Housing for a rod lock on an air cylinder. Distances run forward from their joint.

- Cylinder: four M6 threads, 50 mm square, 14 deep; spigot 49.9 x 4. Its flush 53.9 mm flange pushes forward with 7.5 kN.
- A 49 mm ring tilts inside, on a ball 29 mm off axis and 20 forward. The ball's seat, 13 x 6, presses into the back wall and carries 1.11 kN rearward.
- The ring's seal slides on a 50 mm bore, and reaches back to 6.7 on the port side.
- Front cover: 51.9 rim at 27.7 to 32, then a 52 x 2 circlip; a 2 mm key pin at 29.2, through the back wall.
- Port side: eighth-inch port, 1.0 MPa; lever opening, at least 8 x 14, at 18.5; two M3 threads 34 apart for its lid.
- Room from the axis: 32 mm each way, 45 on the port side. 1,200 a year.

The holding load pushes the housing onto the cylinder. Its four screws carry the flange's blow, 7.5 / 4 = 1.9 kN each. I cut 36 mm slices from a 6061-T6 hollow extrusion, machine them from four sides and hard anodise them.

The section is 64 mm square, which leaves 7 mm of back wall for the ball's seat. On the port side 7 mm is too thin for the port's thread, so the die adds a boss 19 wide and 7 high, and the port goes 10.7 deep in 14 mm. Flutes take out metal between the screw corners and leave a 4.5 mm tube: 1.0 x 50 / 9 = 5.6 MPa.

Air enters through a 2 mm hole only 4.7 mm from the cylinder, 1 mm clear of the seal at its furthest. The lever's opening is 8.6 x 15 mm, through the boss. Counterbores 8 mm deep let M6 x 40 screws reach 12 mm into the cylinder.

The part in CadQuery (millimetres):

```python
"""Lock housing. Its origin is the middle of the face that lies on the body."""

import math
import cadquery as cq

BORE = 50
BREAK = 0.3  # broken edge
SEAL_LEAD = (0.4, 0.7)  # 30 degree lead-in for seals: across, along
POINT = 140  # drill point
M3 = (3, 0.5, 2.5)
PIPE_8 = (9.728, 0.907, 8.6)
COVER_SEAT = 52
CLIP = 55
CLIP_GROOVE_W = 2.15
FRONT_LIP = 2
LOCK_L, LOCK_W, LOCK_CHAMFER = 36, 64, 3.5
BOSS_W, BOSS_H, BOSS_R = 19, 7, 0.8
RIB_W, LAND_Y, TUBE, FLUTE_R = 7, 18, 59, 1
ROUND_GROOVE, ROUND_GROOVE_Z, ROUND_GROOVE_SUNK, ROUND_GROOVE_MOUTH = 4, 12.7, 2.4, 2.8
TIE_PITCH = 50
TIE_HOLE = 6.6
TIE_SINK = 11
TIE_SINK_DEPTH = 8
RELEASE_X, RELEASE_WAY, RELEASE_WAY_X = -7.3, 2, -4.7
RELEASE_THREAD, RELEASE_DEPTH = 9.3, 10.7  # the 7.4 of full thread that ISO 7-1 asks, and the tap's lead
MANUAL_X, MANUAL_W, MANUAL_L, MANUAL_R = -18.5, 8.6, 15, 3.5  # the opening under the dust cover
FRONT_SEAT_DEPTH = 8.5
STRIP_SCREW_Z = 17
STRIP_THREAD = 5.5
RING_X = -22
PIVOT_X = 2
SEAT_D = 13
SEAT_L = 6
SEAT_OPENING = 10.5
KEY_PIN = 2
KEY_PIN_X = -29.2
SIDES = (-1, 1)
TIES = [(a * TIE_PITCH / 2, b * TIE_PITCH / 2) for a in SIDES for b in SIDES]


def land(x0, x1, d, front=0.0):
    """A diameter from x0 to x1 with a 45 degree chamfer at its front; a negative chamfer opens a bore."""
    start = [(x0, d - 2 * front), (x0 + abs(front), d)] if front else [(x0, d)]
    return start + [(x1, d)]


FRONT_CLIP_X = -LOCK_L + FRONT_LIP


def drill_depth(thread, depth):
    """Full diameter under a thread of that depth."""
    return math.ceil(2 * (depth + 1.5 * thread[1] + 0.1)) / 2


def point_length(d):
    return d / 2 / math.tan(math.radians(POINT / 2))


def hole(*outline):
    """A cutter that goes down along -z through the (depth, diameter) given."""
    points = [(d / 2, -depth) for depth, d in outline if d]
    return (
        cq.Workplane("XZ")
        .polyline([(0, -outline[0][0]), *points, (0, -outline[-1][0])])
        .close()
        .revolve(360, (0, 0), (0, 1))
    )


def tapped(thread, depth, flat_floor=None):
    major, _, core = thread
    floor = flat_floor or drill_depth(thread, depth)
    tip = [] if flat_floor else [(floor + point_length(core), 0)]
    return hole(*land(0, depth, major, -BREAK), *land(depth, floor, core), *tip)


def sunk(d, depth):
    return hole(*land(0, depth, d, -BREAK))


def seal_bore(d, start, depth, lead=SEAL_LEAD):
    """A bore whose mouth, at the depth start, lets a seal in."""
    return hole((start, d + 2 * lead[0]), (start + lead[1], d), (depth, d))


def facing(normal, points, cutter):
    """The cutter at places on a face with that outward normal."""
    planes = [cq.Plane(origin=point, normal=normal) for point in points]
    return cq.Workplane().newObject([cutter.val().moved(plane.location) for plane in planes])


FRONT = (-1, 0, 0)
REAR = (1, 0, 0)
NEAR = (0, -1, 0)
FAR = (0, 1, 0)


def housing_extrusion():
    """The lock housing's extrusion, without its bore."""
    section = cq.Workplane("YZ")
    flutes = (
        section.rarray(LAND_Y + RIB_W / 2, 1, 2, 1)
        .rect(LAND_Y - RIB_W / 2, LOCK_W + 10)
        .extrude(-LOCK_L)
        .cut(cq.Workplane("YZ").circle(TUBE / 2).extrude(-LOCK_L))
        .edges("|X")
        .filter(lambda e: abs(e.Center().z) < LOCK_W / 2)
        .fillet(FLUTE_R)
    )
    pad = (
        cq.Workplane("YZ")
        .center(-LOCK_W / 2, 0)
        .rect(2 * BOSS_H, BOSS_W)
        .extrude(-LOCK_L)
        .edges("|X")
        .fillet(BOSS_R)
    )
    grooves = (
        cq.Workplane("YZ")
        .rarray(LOCK_W - 2 * ROUND_GROOVE_SUNK, 2 * ROUND_GROOVE_Z, 2, 2)
        .circle(ROUND_GROOVE / 2)
        .extrude(-LOCK_L)
    )
    mouths = (
        cq.Workplane("YZ")
        .rarray(LOCK_W, 2 * ROUND_GROOVE_Z, 2, 2)
        .rect(2 * ROUND_GROOVE_SUNK, ROUND_GROOVE_MOUTH)
        .extrude(-LOCK_L)
    )
    return (
        cq.Workplane("YZ")
        .rect(LOCK_W, LOCK_W)
        .extrude(-LOCK_L)
        .edges("|X")
        .chamfer(LOCK_CHAMFER)
        .union(pad)
        .cut(flutes)
        .cut(grooves)
        .cut(mouths)
    )


boss = -LOCK_W / 2 - BOSS_H
front_face = [(-LOCK_L, 0, 0)]
ties = [(-LOCK_L, y, z) for y, z in TIES]
strip_screws = [(MANUAL_X, -LOCK_W / 2, side * STRIP_SCREW_Z) for side in SIDES]
ring_seat = [(RING_X + PIVOT_X, LOCK_W / 2, 0)]

clip_groove = cq.Workplane("YZ", origin=(FRONT_CLIP_X, 0, 0)).circle(CLIP / 2).extrude(CLIP_GROOVE_W)
manual_opening = (
    cq.Workplane("XZ")
    .center(MANUAL_X, 0)
    .rect(MANUAL_W, MANUAL_L)
    .extrude(-boss)
    .edges("|Y")
    .fillet(MANUAL_R)
)

housing = (
    housing_extrusion()
    .cut(facing(REAR, [(0, 0, 0)], seal_bore(BORE, 0, LOCK_L)))
    .cut(facing(FRONT, front_face, sunk(COVER_SEAT, FRONT_SEAT_DEPTH)))
    .cut(facing(FRONT, front_face, seal_bore(BORE, FRONT_SEAT_DEPTH, LOCK_L / 2)))
    .cut(clip_groove)
    .cut(facing(FRONT, ties, sunk(TIE_SINK, TIE_SINK_DEPTH)))
    .cut(facing(FRONT, ties, hole(*land(0, LOCK_L, TIE_HOLE))))
    .cut(facing(NEAR, [(RELEASE_X, boss, 0)], tapped(PIPE_8, RELEASE_THREAD, RELEASE_DEPTH)))
    .cut(facing(NEAR, [(RELEASE_WAY_X, boss, 0)], hole(*land(0, -boss, RELEASE_WAY))))
    .cut(manual_opening)
    .cut(facing(NEAR, strip_screws, tapped(M3, STRIP_THREAD)))
    .cut(facing(FAR, ring_seat, sunk(SEAT_D, SEAT_L)))
    .cut(facing(FAR, ring_seat, hole(*land(0, LOCK_W / 2, SEAT_OPENING))))
    .cut(facing(FAR, [(KEY_PIN_X, LOCK_W / 2, 0)], sunk(KEY_PIN, LOCK_W / 2)))
)

result = housing
```
